A robot's lower arm is hollow, and its cables are tied inside. The fitter reaches the ties through an opening in the arm's side, which this piece covers.

- Datum: the opening's centre; y runs along the arm.
- Opening: 78 × 218 mm, corner radius 29.
- Around it lies a machined seat, 110 × 250 mm over all, corner radius 45.
- M5 threads, 8 mm deep, at (±47, ±70) and (0, ±117).
- People lean on it while cleaning: 300 N in the middle must not leave a dent.
- It moves with the arm, so keep it light.
- Cardboard dust, wiping with damp cloths, no hosing.
- Taken off at service with one hex key. Yearly need: 1,000.

A flat cover is enough, as nothing stands out of the opening. It is cut from 5052 sheet to the outline of the seat, so no edge overhangs to catch a carton. It rests on a rim 16 wide all round.

The leaning load sets the thickness. Taking a strip as wide as the opening, 3 mm sheet sees (300 × 78 / 4) / 117 = 50 MPa. At 1.5 mm it would be 200, just over this alloy's yield. The 3 mm cover weighs about 0.2 kg, where steel would weigh 0.6.

Six 5.5 holes match the threads. A 10 mm screw then engages 7 of their 8 mm. The sheet is tumbled to break its edges for the fitter's hands, then powder-coated against damp wiping. There is no gasket: the flat sheet lies on a machined face, and how well that keeps dust out is still to be tested.

CAD program (CadQuery, mm):

```python
"""Arm hatch."""

import cadquery as cq

HATCH = (110, 250)
CLEAR = {3: 3.4, 4: 4.5, 5: 5.5, 6: 6.6, 8: 9, 10: 11, 12: 13.5, 16: 18, 20: 22}


def corners(a, b):
    return [(i * a, j * b) for i in (-1, 1) for j in (-1, 1)]


HATCH_SCREWS = [*corners(HATCH[0] / 2 - 8, 70), (0, HATCH[1] / 2 - 8), (0, 8 - HATCH[1] / 2)]

ARM_COVER_THICK = 3

result = (
    cq.Workplane("XY")
    .box(*HATCH, ARM_COVER_THICK, centered=(True, True, False))
    .edges("|Z")
    .fillet(45)
    .faces(">Z")
    .workplane(origin=(0, 0, 0))
    .pushPoints(HATCH_SCREWS)
    .hole(CLEAR[5])
)
```
